Needed: 150 wheels a year, each driving 1 mm solder wire at 40 mm/s in a soldering robot. The wheel sits on a motor shaft 5 mm thick that reaches 24 mm from the motor's mounting face, with a flat 0.5 mm deep from 9 mm outward. A 6 mm plate covers that face. The wire runs square to the shaft, its centre 23 mm from the mounting face and 9 mm to the side of the shaft's axis. A hardened steel roller, 13 mm across and 5 mm wide, presses the wire against the wheel with 20 N, and rests on the bare wheel when the wire runs out. The wire can pull back with up to 10 N. The wheel has room to 10 mm from its axis, just short of where the roller's lever swings, and to 36 mm from the mounting face.

The wire's position sets the diameter: 9 mm less half the wire leaves a radius of 8.5, so the rim is 17 mm across. At 40 mm/s it turns at 45 rpm, and a 10 N pull asks 0.085 N m of the motor.

Solder is soft and slips on a smooth wheel, so the rim is knurled. The roller would flatten a soft knurl whenever the wire runs out. Stainless 420 can be hardened, and the rim is induction hardened. Turning, knurling and reaming in one chucking keep rim and bore concentric.

The rim spans 18 to 30 mm from the motor's face and covers the roller on both sides. Behind it a 14 mm hub starts 2 mm clear of the plate. One M3 set screw, 13 mm from the face, bears on the shaft's flat, with 4.5 mm of hub wall for its thread.

The model, in build123d:

```python
"""Feed wheel."""

from build123d import *

CUT = Mode.SUBTRACT
LEAD_IN = 0.5  # chamfer on the rim's front edge


def across(axis, span):
    """The sketch plane at the start of a span. Its coordinates: (y, z) for X, (x, z) for Y, (x, y) for Z."""
    low, high = sorted(span)
    return {"X": Plane.YZ.offset(low), "Y": Plane.XZ.offset(-high), "Z": Plane.XY.offset(low)}[axis]


def outline(points):
    """A sketch through corners (u, v), or (u, v, radius) where one is rounded."""
    with BuildSketch() as sketch:
        Polygon(*[p[:2] for p in points], align=None)
        for u, v, radius in [p for p in points if len(p) == 3 and p[2]]:
            fillet(sketch.vertices().sort_by_distance((u, v, 0))[0], radius)
    return sketch.sketch


def push(sketch, axis, span, mode=Mode.ADD):
    plane = across(axis, span)
    extrude(plane * sketch, amount=abs(span[1] - span[0]), dir=plane.z_dir, mode=mode)


def rounds(axis, points, d, span, mode=Mode.ADD):
    with BuildSketch() as sketch:
        with Locations(*points):
            Circle(d / 2)
    push(sketch.sketch, axis, span, mode)


def holes(axis, points, d, span):
    rounds(axis, points, d, span, CUT)


def turned(points, mode=Mode.ADD):
    """A body of revolution about z, from its half section (radius, z)."""
    revolve(Plane.XZ * outline(points), Axis.Z, mode=mode)


FEEDER_T = 6
WHEEL_D, WHEEL_Y, WHEEL_HUB, WHEEL_SET_Y = 17, (-24, -2), (14, -12), -7


def wheel_section():
    (front, rear), (hub, step), r = [FEEDER_T - y for y in WHEEL_Y], WHEEL_HUB, WHEEL_D / 2
    return [(2.51, rear), (hub / 2, rear), (hub / 2, FEEDER_T - step), (r, FEEDER_T - step), (r, front - LEAD_IN), (r - LEAD_IN, front), (2.51, front)]


with BuildPart() as wheel:  # its rim is knurled and hardened
    turned(wheel_section())
    holes("X", [(0, FEEDER_T - WHEEL_SET_Y)], 3, (0, WHEEL_D))

result = wheel.part
```
